This plate parts a robot's upper hull from the battery bay below and carries the electronics. Datum: hull centre, x rearward, y right, in mm.

The walls' inner faces stand at x −316 and 331 and y ±131, widening to ±186 between x ±116; their bends are 5 inside and 9 outside. Below, it rests on the hull sides (y 125 to 140, both sides) and on bulkheads whose inner faces are at x ±170. Beyond these its underside is in the open. Two batteries, together 270 × 195 and centred, go in from above; leads rise at their ends.

Screws:
- battery bar: M6 at (±184, 0)
- power stages: M4, 80 × 60, round (255, −74), (255, 0), (255, 74)
- units: M4, x ±27 from (−65, −138), (0, −137), (65, −138)
- diode: M4, x ±15 from (−188, −90)
- board: M3 at x −90, 0, 90 and y 108, 162

Rolled over, the batteries pull the bar with 206 N. Nobody reaches the underside later. 60 a year.

The floor has to close the hull, let the batteries through and hold every unit with access from above only. That rules out loose nuts, so all 28 holes are threaded in the plate itself. They go right through, and those of the power stages, the bar, the diode and the board's row at y 162 come out in the open. Water would creep in along these threads if they were left dry, so I have their screws and standoffs set with thread sealant, and set afresh whenever one has been out.

The threads set the thickness. At 6 mm an M6 screw gets six full turns; in 4 mm sheet it would get four. The bar's 103 N a screw is then a small load.

I use 5052 aluminium, which welds well to walls and hull sides. Laser cutting gives the outline, with corners of 5 and 9 mm that follow the wall's bends, so the weld gap stays even.

The opening is 336 × 202 mm with 6 mm corners. It leaves 3.5 mm beside the batteries and 33 mm at each end for the leads. Its ends stop 2 mm short of the bulkheads' inner faces, so the plate still lies fully on them, and the bar's screws stand 16 mm outside it.

CAD program (FreeCAD, mm):

```python
"""Hull floor."""

import math
import FreeCAD as App
import Part
from FreeCAD import Vector

WALL_T = 4
BEND_R = 5
FLOOR_T = 6
BODY_REAR, BODY_W = 335, 135
SPONSON_FRONT, SPONSON_REAR, SPONSON_W = -120, 120, 190
NOSE_X = -320
HATCH = (336, 202)
BAR_SCREW_X = 184
BOARD_HOLES = [(x, y) for x in (-90, 0, 90) for y in (-27, 27)]


def corners(dx, dy):
    return [(i * dx / 2, j * dy / 2) for i, j in ((-1, -1), (1, -1), (1, 1), (-1, 1))]


def outline(points):
    """A polygon of corners (x, y, r); r rounds that corner."""
    bends = []
    for before, corner, after in zip(points[-1:] + points[:-1], points, points[1:] + points[:1]):
        p, r = Vector(corner[0], corner[1], 0), corner[2]
        u = (Vector(before[0], before[1], 0) - p).normalize()
        v = (Vector(after[0], after[1], 0) - p).normalize()
        half_angle = u.getAngle(v) / 2
        reach = r / math.tan(half_angle)
        middle = p + (u + v).normalize() * (r / math.sin(half_angle) - r)
        bends.append((p + u * reach, middle, p + v * reach, r))
    edges = []
    for (start, middle, end, r), following in zip(bends, bends[1:] + bends[:1]):
        if r > 0:
            edges.append(Part.Arc(start, middle, end).toShape())
        edges.append(Part.LineSegment(end, following[0]).toShape())
    return Part.Face(Part.Wire(edges))


def centred(length, width, r=0):
    return [(x, y, r) for x, y in corners(length, width)]


def hull_plan(inset, front):
    """The upper hull seen from above, inset from the outer faces of its walls."""
    inside, outside = BEND_R + min(inset, WALL_T), BEND_R + WALL_T - min(inset, WALL_T)
    half = [(front + inset, BODY_W - inset, 0), (SPONSON_FRONT + inset, BODY_W - inset, inside), (SPONSON_FRONT + inset, SPONSON_W - inset, outside),
            (SPONSON_REAR - inset, SPONSON_W - inset, outside), (SPONSON_REAR - inset, BODY_W - inset, inside), (BODY_REAR - inset, BODY_W - inset, 0)]
    return [(x, -y, r) for x, y, r in half] + half[::-1]


STAGE_AT, STAGE_BOLTS = [(255, y) for y in (-74, 0, 74)], corners(80, 60)
CONTACTOR_AT, FUSE_AT, CONVERTER_AT, BOARD_AT, UNIT_BOLTS = (65, -138), (0, -137), (-65, -138), (0, 135), [(-27, 0), (27, 0)]
DIODE_AT = (-188, -90)
DIODE_BOLTS = [(-15, 0), (15, 0)]
UNIT_SCREWS = ([(a + x, b + y) for a, b in STAGE_AT for x, y in STAGE_BOLTS]
               + [(a + x, b + y) for a, b in (CONTACTOR_AT, FUSE_AT, CONVERTER_AT) for x, y in UNIT_BOLTS] + [(DIODE_AT[0] + x, DIODE_AT[1] + y) for x, y in DIODE_BOLTS])
STANDOFFS = [(BOARD_AT[0] + x, BOARD_AT[1] + y) for x, y in BOARD_HOLES]
BAR_BOLTS = [(-BAR_SCREW_X, 0), (BAR_SCREW_X, 0)]
# Right through: screws and standoffs in the holes that come out in the open are set with thread sealant
FLOOR_HOLES = [Part.makeCylinder(m / 2, FLOOR_T, Vector(x, y, 0))
               for m, points in ((4, UNIT_SCREWS), (3, STANDOFFS), (6, BAR_BOLTS)) for x, y in points]

floor = outline(hull_plan(WALL_T, NOSE_X)).extrude(Vector(0, 0, FLOOR_T))
hatch = outline(centred(*HATCH, 6)).extrude(Vector(0, 0, FLOOR_T))
floor = floor.cut([hatch] + FLOOR_HOLES)

result = floor
Part.show(result)
```
